Under a table robot, a battery drops out through a hatch in the floor plate. This part shuts the hatch from below and holds the battery up. Datum: hatch centre, x left, y rearward, mm.

The hatch is 65 wide and 68 long. A finger notch, 24 wide, runs on behind it to y = 48. In front, a well 50 wide opens from the hatch; it has a separate cover, 49.4 wide back to y = −36.3 and 72 wide ahead of y = −50.8, so leave it that room. The plate has M2.5 threads at (±31, ±45.5). Screw heads 5 across stand under the plate at (±40, ±31).

A foam pad, 56 × 56 at the centre, presses down; allow 50 N. Stay within 5 mm below the plate, screws included. One per robot, 600 a year.

The threads in front lie on either side of the well, so the door is a flat rectangle with a notch between two ears. It measures 72 × 101 mm, laser-cut from 1.5 mm 5052-H32, with no bends. With M2.5 pan heads it hangs 3.6 mm below the plate.

The width laps the hatch by 3.5 mm a side and still passes the neighbouring screw heads by 1.5 mm. At the back it covers the finger notch by 2.5 mm.

The notch is 50 mm wide and leaves ears of 11 mm. Each ear carries a quarter of the pad's push, 12.5 N, on a lever of 9.5 mm from screw to root. That bends it with 119 N·mm, about 29 MPa, far below yield. All corners, the inner ones too, have a 4 mm radius: no sharp points under the belly, and no notch where the ears begin.

The part in build123d (millimetres):

```python
"""Battery door. Closes the hatch from below and presses the pack between its pads; the well has a cover of its own."""

from build123d import *

SHEET = 1.5
M25_HOLE = 2.9
PACK = (61, 64, 17.5)
PACK_GAP = 2
HATCH = (PACK[0] + 2 * PACK_GAP, PACK[1] + 2 * PACK_GAP)
WELL = (50, 50)  # in front of the hatch: with its cover off, two fingers pull the pack's plug, and the lead goes out with the pack
DOOR, DOOR_SCREWS, DOOR_R = (72, 101), (62, 91), 4


def grid(width, length):
    return [(x * width / 2, y * length / 2) for y in (-1, 1) for x in (-1, 1)]


with BuildPart() as door:
    with BuildSketch() as outline:
        Rectangle(*DOOR)
        with Locations((0, -HATCH[1] / 2 - PACK_GAP)):
            Rectangle(*WELL, align=(Align.CENTER, Align.MAX), mode=Mode.SUBTRACT)
        fillet(outline.vertices(), DOOR_R)
        with Locations(*grid(*DOOR_SCREWS)):
            Circle(M25_HOLE / 2, mode=Mode.SUBTRACT)
    extrude(amount=SHEET)

result = door.part
```
